The middle joint of a prosthetic finger has a torsion spring that straightens the finger after a knock. Loose on the joint's pin, the coil would wander and rub. A part is wanted to keep it centred.

- Pin: steel, 4 mm across, on the coil's axis.
- Coil: 0.65 mm stainless wire, 9 turns, 6.95 mm inside when free. Wound up in the closed fist it shrinks to about 6.45 mm.
- Pocket: 7.6 mm between its side walls.
- Motion: the joint turns about 103°, many times a day, without lubrication.
- The coil must never bind on this part.
- Load: only the spring's side force.
- 480 a year.

A plain sleeve between pin and coil does the job. Acetal slides dry on steel, so neither the turning pin nor the tightening coil needs grease.

The outside follows from the wound-up coil. Springs of this size commonly vary by 0.15 mm across, and a coil that much too small shrinks to 6.3 mm in the fist. A quarter-inch sleeve, 6.35 mm, would stay 0.1 mm smaller than the nominal coil at its tightest, but bind in the small one. At 6 mm the sleeve leaves the small coil 0.3 mm and the nominal one 0.45 mm, and still keeps the open coil within half a millimetre of the pin's axis. That is also a stock size of ground rod, so the outside needs no cutting. Each sleeve is chamfered, drilled and parted off.

The bore is 4.1 mm, which lets the sleeve turn freely on the 4 mm pin and leaves a wall of 0.95 mm. The length is 7.3 mm. That fills the pocket but for 0.3 mm, so the sleeve cannot jam between the side walls. One end has a 0.3 mm chamfer, to lead it into the coil.

The part in FreeCAD (millimetres):

```python
"""Spring arbor. It keeps the return spring's coil centred on the middle pin."""

import FreeCAD as App
import Part
from FreeCAD import Vector

MIDDLE_PIN_D = 4
LEAD_IN = 0.3
COIL_ROOM = 7.6
ARBOR_D, ARBOR_BORE, ARBOR_L = 6, MIDDLE_PIN_D + 0.1, COIL_ROOM - 0.3


def plain_pin(d, length):
    pin = Part.makeCylinder(d / 2, length, Vector(0, 0, -length / 2))
    top = [e for e in pin.Edges if abs(e.CenterOfMass.z - length / 2) < 1e-4]
    return pin.makeChamfer(LEAD_IN, top)


arbor = plain_pin(ARBOR_D, ARBOR_L)
bore = Part.makeCylinder(ARBOR_BORE / 2, ARBOR_L + 2, Vector(0, 0, -ARBOR_L / 2 - 1))

result = arbor.cut(bore)
Part.show(result)
```
